Design the wheel of a second reduction stage in a miniature gear drive. An eight-tooth pinion drives it: module 0.3, 20°, profile shift +0.4, on an axis 6.75 mm away. We want a reduction of about 4.6.

The wheel turns with a hardened steel shaft that has a 2.02 mm seat above a shoulder of 3.15 mm diameter. Call that shoulder z 0. The driving pinion covers z −0.05 to 1.7. The gearbox floor is at z −0.3, another wheel passes at z 1.7, and the nearest wall is 6 mm from the shaft's axis. The next shaft, 2 mm thick at this height, stands 6.9 mm from that axis; round it a boss of 2 mm radius comes down from the cover to z 1.5.

At peak the wheel carries 46 N mm, for seconds at a time; unloaded it reaches 1,600 rpm. Grease lubricates it. Yearly need: 1,280.

Centres of 6.75 mm at module 0.3 allow 45 teeth in all. Eight are on the pinion, so the wheel has 37, a ratio of 4.63. Its profile shift is −0.4, which balances the pinion's and keeps the standard centre distance. The outside is then 11.46 mm, about 0.3 mm from the wall and 0.17 mm from the next shaft.

The tooth force is 46 / 5.55 = 8.3 N. A face 1.2 mm wide carries that in 42CrMo4 as sold, at 30 HRC, so the wheel needs no hardening and no grinding afterwards. It also leaves 0.5 mm below the wheel that passes above, and 0.3 mm below the boss.

The bore is 2.00 mm, for a 0.02 mm press on the seat. To hold 46 N mm by friction at 0.12, the press needs only about 50 MPa, so there is no key. If the steel stayed elastic, 0.02 mm would give about 1,000 MPa; at 30 HRC the bore yields round the seat instead, and still grips with over 400 MPa. A plain disc without hub or recess is turned and reamed from bar, then hobbed.

The model, in build123d:

```python
"""Second wheel. The shaft's shoulder, z 0 in the brief, is at z 6.5 here."""

import math
from functools import cache
from build123d import *

STAGES = [(0.3, 8, 36), (0.3, 8, 37), (0.3, 8, 38), (0.4, 10, 37)]
WHEEL_Z = [(8.2, 9.4), (6.5, 7.7), (3.4, 6.1), (-1.4, 3.1)]
MESH_ANGLES = [-51, 59, -51, 16]  # from each wheel to the pinion that drives it
SHIFT = 0.4
BACKLASH = 0.02
WHEEL_BORES = [2, 2, 3, 6.8]
WHEEL_RECESS = {2: (8, 1), 3: (11, 2)}  # diameter and depth, in the two wide wheels
Z = Vector(0, 0, 1)


def polar(r, angle, about=(0, 0)):
    return about[0] + r * math.cos(math.radians(angle)), about[1] + r * math.sin(math.radians(angle))


def tip_radius(module, teeth, shift):
    return module * (teeth / 2 + 1 + shift)


AXLES = [(0, 0)]
for (module, pinion, wheel), angle in zip(STAGES[::-1], MESH_ANGLES[::-1]):
    AXLES.insert(0, polar(module * (pinion + wheel) / 2, angle, AXLES[0]))
SEAT_TOPS = [top - WHEEL_RECESS.get(k, (0, 0))[1] for k, (_, top) in enumerate(WHEEL_Z)]


def layer(sketch, z0, z1, mode=Mode.ADD):
    extrude(Pos(0, 0, z0) * sketch, z1 - z0, dir=Z, mode=mode)


def cut(sketch, z0, z1):
    layer(sketch, z0, z1, Mode.SUBTRACT)


@cache
def discs(d, *centres):
    with BuildSketch() as s:
        with Locations(*(centres or [(0, 0)])):
            Circle(d / 2)
    return s.sketch


def gear(module, teeth, shift, topping=0):
    """Involute teeth of 20 degrees, the first on +x."""
    pitch, pressure = module * teeth / 2, math.radians(20)
    base, root, tip = pitch * math.cos(pressure), pitch + module * (shift - 1.25), tip_radius(module, teeth, shift - topping)
    half = (module * (math.pi / 2 + 2 * shift * math.tan(pressure)) - BACKLASH) / (2 * pitch) + math.tan(pressure) - pressure

    def flank(r, k, side):
        roll = math.acos(min(base / r, 1))
        return polar(r, 360 * k / teeth + side * math.degrees(half - math.tan(roll) + roll))

    radii = (root, (root + tip) / 2 + module / 5, tip)
    with BuildLine() as tooth:
        ThreePointArc([flank(r, 0, -1) for r in radii])
        Line(flank(tip, 0, -1), flank(tip, 0, 1))
        ThreePointArc([flank(r, 0, 1) for r in radii[::-1]])
        Line(flank(root, 0, 1), flank(root, 1, -1))
    with BuildSketch() as s:
        add(Face(Wire([edge.rotate(Axis.Z, 360 * k / teeth) for k in range(teeth) for edge in tooth.wire().order_edges()])))
    return s.sketch


def wheel(k):
    module, _, teeth = STAGES[k]
    with BuildPart() as p:
        layer(gear(module, teeth, -SHIFT), *WHEEL_Z[k])
        cut(discs(WHEEL_BORES[k]), *WHEEL_Z[k])
        if k in WHEEL_RECESS:
            cut(discs(WHEEL_RECESS[k][0]), SEAT_TOPS[k], WHEEL_Z[k][1])
    return p.part


result = wheel(1)
```
